- Job: the socket by which a play tray sits on the upright mast of a child's stander and lifts off.
- Mast: steel tube 25 mm square, outside corners 4.5 mm, ending level with the socket's top.
- Above: a cross beam 30 mm wide is welded over the top, and the mast's end bears on it.
- Below: a slit clamp collar, 14 mm high and 30 mm square with a 25.3 mm square bore, is welded on. Its underside is 41 mm below the mast's top.
- Load: 100 N down at the tray's front edge, 320 mm ahead of the mast's axis.
- The tray must not rock noticeably when set down, before it is clamped.
- The carer needs to see that the mast is fully in.
- 60 a year.

Rocking is the problem here. Over 41 mm of guidance, play is magnified 320 / 41 = 7.8 times at the tray's front. A stock 30 mm tube with a 2 mm wall has a 26 mm bore, and its 1 mm of play, with the collar's 0.3 mm, would become 1.3 x 7.8 = 10 mm from stop to stop.

I start from 30 mm tube with a 3 mm wall instead. Its 24 mm bore is too tight for the mast, so it is milled out to 25.3 mm, the same as the collar. The front edge can then move (0.3 + 0.3) x 7.8 = 4.7 mm from stop to stop until the clamp closes, but the tray's weight lies ahead of the mast and keeps it on the lower stop unless its front is lifted. The wall that remains is 2.35 mm. The bore's corners are 3.1 mm, inside the mast's 4.5 mm, so only the flats touch.

The piece is 27 mm long and fills the space between collar and beam. S235 welds to both. A 5 mm hole in the front, 9 mm below the top, lets the carer see the mast. A plain mast would fill the hole while still 6.5 mm short, and a hole right under the beam, which would show the mast's end, would lie in the weld. So I ask the mast's designer for a line 1 mm wide, scribed across the mast's front 11 mm below its top and filled with red paint. It comes into view at the hole's lower edge, 11.5 mm below the top, only in the last millimetre: red in the hole means that the mast is in. The mast has no such line yet, and without it the carer can't see that the mast is fully in, so it must be on the mast's drawing before this piece is made.

The part in OpenSCAD (millimetres):

```openscad
// Tray sleeve. Milled out to the collar's bore, so that the tray rocks less on the mast.
// Origin: the mast's axis at the floor; x points rearward, z up, and the mast's top is at z = 838.

$fn = 96;

SLEEVE = 30;
SLIDER = 25;
COLLAR_H = 14;
COLLAR_PLAY = 0.3;
COLLAR_CORNER = 3.1;
COLLAR_BORE = SLIDER + COLLAR_PLAY;
MAST_TOP = 838;
TRAY_SLEEVE_WALL = 3;
TRAY_SLEEVE_Z = 797;

module rounded_square(size, r) {
    offset(r = r) square(size - 2 * r, center = true);
}

difference() {
    translate([0, 0, TRAY_SLEEVE_Z + COLLAR_H])
        linear_extrude(height = MAST_TOP - TRAY_SLEEVE_Z - COLLAR_H)
            difference() {
                rounded_square(SLEEVE, 1.5 * TRAY_SLEEVE_WALL);
                rounded_square(COLLAR_BORE, COLLAR_CORNER);
            }

    // sight hole: the red line asked for on the mast, 11 mm below its top, will show at the lower edge in the last millimetre
    translate([0, 0, MAST_TOP - 9])
        rotate([0, -90, 0])
            cylinder(d = 5, h = SLEEVE);
}
```
